In a toy robot, each swinging thigh lifts an upright rod that moves the arm. We need the peg between them. Distances run inward from the thigh's flat hip face.

- The peg sits 10 mm from the hip axis and swings 12 degrees each way.
- Thigh: ABS, with a hole 9.5 mm long, 3.92 mm across at its middle and 4.0 mm at both ends, ending at a seat inside the hollow thigh. There the boss is 7.4 mm across. The peg goes in from that side and must not turn or work through.
- Hip block: a slot 4.3 mm wide, which the peg must clear.
- Rod: 3.6 mm thick, with a fork 4.12 mm high, centred 15 mm from the face. Its plane is turned 20 degrees from square to the peg.
- Worst load: 37 N at the rod, when a child forces the arm.
- 120,000 a year, greased, indoors.

The peg is a cantilever. The load is 37 N at 15 mm, or 555 N mm. On a 4 mm round that bends at 555 / 6.28 = 88 MPa, which soft steel carries easily, and 4 mm also runs in the fork with 0.12 mm of play.

Cold heading from C10C wire suits a headed pin in this number; the knurl is rolled on afterwards, and nickel plating keeps the peg from rusting. The thigh's hole is 0.08 mm smaller than the shank at its middle, but no smaller at its ends, and ABS relaxes, so a smooth shank may come to turn. A straight knurl therefore holds the peg: 4.15 mm over the crests and rolled from 2 to 7 mm under the head, it bites about 0.1 mm into the hole's wall. Its grooves, 3.8 mm across at their roots, leave room for the plastic that the crests push aside. It ends 2.5 mm short of the hip face, so slot and fork meet only the plain shank. The head, 6.5 mm across and 1.5 mm high, fits the boss and stops the peg from working through.

The shank is 27.5 mm long: 9.5 mm in the thigh and 18 mm beyond it. The turned rod ends 15 + 1.8 / cos 20° = 16.9 mm out along the peg's axis, so the fork is fully crossed. A short bevel on the tip helps it into hole and fork.

The part in CadQuery (millimetres):

```python
"""Thigh peg. Its head stands on z = 0 and its shank runs toward -z; the thigh's hip face lies at z = -9.5."""

import cadquery as cq

PIN, PIN_HEAD, PIN_HEAD_H = 4, 6.5, 1.5
THIGH_PEG_L = 27.5
KNURL_D, KNURL_ROOT, KNURL_GROOVES = 4.15, 3.8, 30  # over the crests, across the roots, and how many; it grips the thigh's hole
KNURL_FROM, KNURL_TO = 2, 7  # under the head

length = THIGH_PEG_L

r, head, crest = PIN / 2, PIN_HEAD / 2, KNURL_D / 2
pin = (
    cq.Workplane("XZ")
    .polyline([
        (0, -length), (r - 0.4, -length), (r, 0.6 - length), (r, -KNURL_TO), (crest, 0.3 - KNURL_TO), (crest, -KNURL_FROM), (r, -KNURL_FROM), (r, 0),
        (head, 0), (head, PIN_HEAD_H - 0.4), (head - 0.4, PIN_HEAD_H), (0, PIN_HEAD_H),
    ])
    .close()
    .revolve(360, (0, 0, 0), (0, 1, 0))
)

# a groove of the knurl
groove = (
    cq.Workplane("XY", origin=(0, 0, -KNURL_TO))
    .polyline([(0, 0), (0.2, -0.2), (0.2, 0.2)])
    .close()
    .extrude(KNURL_TO - KNURL_FROM)
)
grooves = (
    cq.Workplane("XY")
    .polarArray(KNURL_ROOT / 2, 0, 360, KNURL_GROOVES)
    .eachpoint(lambda loc: groove.val().moved(loc))
)

result = pin.cut(grooves)
```
